- Top platform of a robot car, carrying the computer above, and the motor driver and a small display below.
- Datum: car's centre, x left, y rearward, mm.
- Posts, 2.85 mm screws: (±25.6, -38.6), (33.2, 33.2).
- Computer, 100 × 80, M2.5: x = -38.5 and 47.5, y = -33.8 and 24.2.
- Driver, M2.5: x = -22.5 and 18.5, y = 16.5 and 41.5.
- Display, 38 × 30 about (13, 62), M2.5: (-1.5, 66), (27.5, 66). It hangs below and is read from above.
- Two upright camera cheeks, 3 thick, at x = ±19.5. They slide on from the front and stop at y = -44.
- A flat cable rises at x = 55.8.
- Loads: 50 N down at (-38.5, -5); 100 N rearward on the camera's lens, 24 below the middle of the deck's thickness, through the cheeks.
- 2,000 a year.

The display has to be read through the deck, so the sheet is clear: 3 mm acrylic, laser cut.

The main area is 103 wide, 1.5 beyond the computer on each side, and ends 2.8 short of the flat cable. A tail 40 wide runs back to y = 78 and covers the display.

The 50 N acts 31 mm outside the line between the right front and rear posts. That bends the deck along the 93 mm between them, of which a slot and holes leave 83: 50 × 31/(83 × 3²/6) = 12 MPa, against about 70 for acrylic. The left front post's screw then holds the deck down.

Two slots, 3.3 wide and 6 deep from the front edge, take the cheeks, and their floors take the rearward push. It acts 24 mm below the sheet's middle, so it also bends the deck just behind the cheeks, with 100 × 24 = 2,400 N mm. If only 20 mm of width at each cheek takes that, the stress is 2,400/(2 × 20 × 3²/6) = 40 MPa: the deck's highest, and still below 70. Their inner corners are relieved with 0.6 radii, because acrylic cracks from sharp ones. Outer corners are rounded 4.5. Screw holes have 0.35 to 0.4 of play. Two side notches, two long slots and four spare holes complete the outline.

The model, in build123d:

```python
"""Deck."""

import math
from build123d import *

SIDES = (-1, 1)
M2_5_FREE = 2.9
UNC4_CLEAR = 3.2
RIM_HOLE_R = 47
RIM_SLOT_R = 46.3
RIM_SLOT_TO = 33.5
SLOT_END = (RIM_SLOT_R * math.sin(math.radians(RIM_SLOT_TO)), RIM_SLOT_R * math.cos(math.radians(RIM_SLOT_TO)))
CORNER_HOLE = RIM_HOLE_R * math.sin(math.radians(45))
POST_AT = [*[(side * SLOT_END[0], -SLOT_END[1]) for side in SIDES], (CORNER_HOLE, CORNER_HOLE)]
ACRYLIC_T, ACRYLIC_PLAY = 3, 0.3
RELIEF_R = 0.6  # in the corners of the slots, where acrylic would crack
DECK_X, DECK_W, DECK_FRONT, DECK_REAR, DECK_R = 1.5, 103, -50, 47, 4.5  # centred under the computer
TAIL_X, TAIL_W, TAIL_END = 13, 40, 78  # carries the display
NOTCH_Y, NOTCH_W, NOTCH_DEPTH = -6, 4.5, 8
SPARE_HOLES = [(DECK_X + side * 44.5, y) for side in SIDES for y in (-15, 6)]
DECK_SLOTS = [(35, -23, 5, 21), (-12, -24, 3, 16)]  # x, y, width, length
CHEEK_X = 19.5
CHEEK_LAP = -44
CARRIER, CARRIER_Y = (100, 80), -37.8
CARRIER_X = DECK_X - CARRIER[0] / 2
CARRIER_HOLES = [(x, y) for x in (10, 96) for y in (4, 62)]  # Jetson Nano pattern, 86 x 58, for M2.5
STANDOFF_AT = [(CARRIER_X + x, CARRIER_Y + y) for x, y in CARRIER_HOLES]
DRIVER_AT = (-2, 29)
DRIVER_HOLES = [(a * 20.5, b * 12.5) for a in SIDES for b in SIDES]
DISPLAY_Y = 62
DISPLAY_HOLES = [(side * 14.5, 4) for side in SIDES]
HANGERS_AT = [(TAIL_X + x, DISPLAY_Y + y) for x, y in DISPLAY_HOLES] + [(DRIVER_AT[0] + x, DRIVER_AT[1] - y) for x, y in DRIVER_HOLES]

with BuildPart() as deck:
    with BuildSketch() as outline:
        with Locations((DECK_X, DECK_FRONT)):
            Rectangle(DECK_W, DECK_REAR - DECK_FRONT, align=(Align.CENTER, Align.MIN))
        with Locations((TAIL_X, DECK_FRONT)):
            Rectangle(TAIL_W, TAIL_END - DECK_FRONT, align=(Align.CENTER, Align.MIN))
        fillet(outline.vertices(), DECK_R)
        with Locations((DECK_X, NOTCH_Y)), GridLocations(DECK_W, 0, 2, 1):
            RectangleRounded(2 * NOTCH_DEPTH, NOTCH_W, 1.5, mode=Mode.SUBTRACT)
        with Locations((0, DECK_FRONT)), GridLocations(2 * CHEEK_X, 0, 2, 1):
            Rectangle(ACRYLIC_T + ACRYLIC_PLAY, 2 * (CHEEK_LAP - DECK_FRONT), mode=Mode.SUBTRACT)
            with Locations((0, CHEEK_LAP - DECK_FRONT)), GridLocations(ACRYLIC_T + ACRYLIC_PLAY, 0, 2, 1):
                Circle(RELIEF_R, mode=Mode.SUBTRACT)
        for x, y, width, length in DECK_SLOTS:
            with Locations((x, y)):
                SlotOverall(length, width, rotation=90, mode=Mode.SUBTRACT)
        with Locations(*POST_AT, *SPARE_HOLES):
            Circle(UNC4_CLEAR / 2, mode=Mode.SUBTRACT)
        with Locations(*STANDOFF_AT, *HANGERS_AT):
            Circle(M2_5_FREE / 2, mode=Mode.SUBTRACT)
    extrude(amount=ACRYLIC_T)

result = deck.part
```
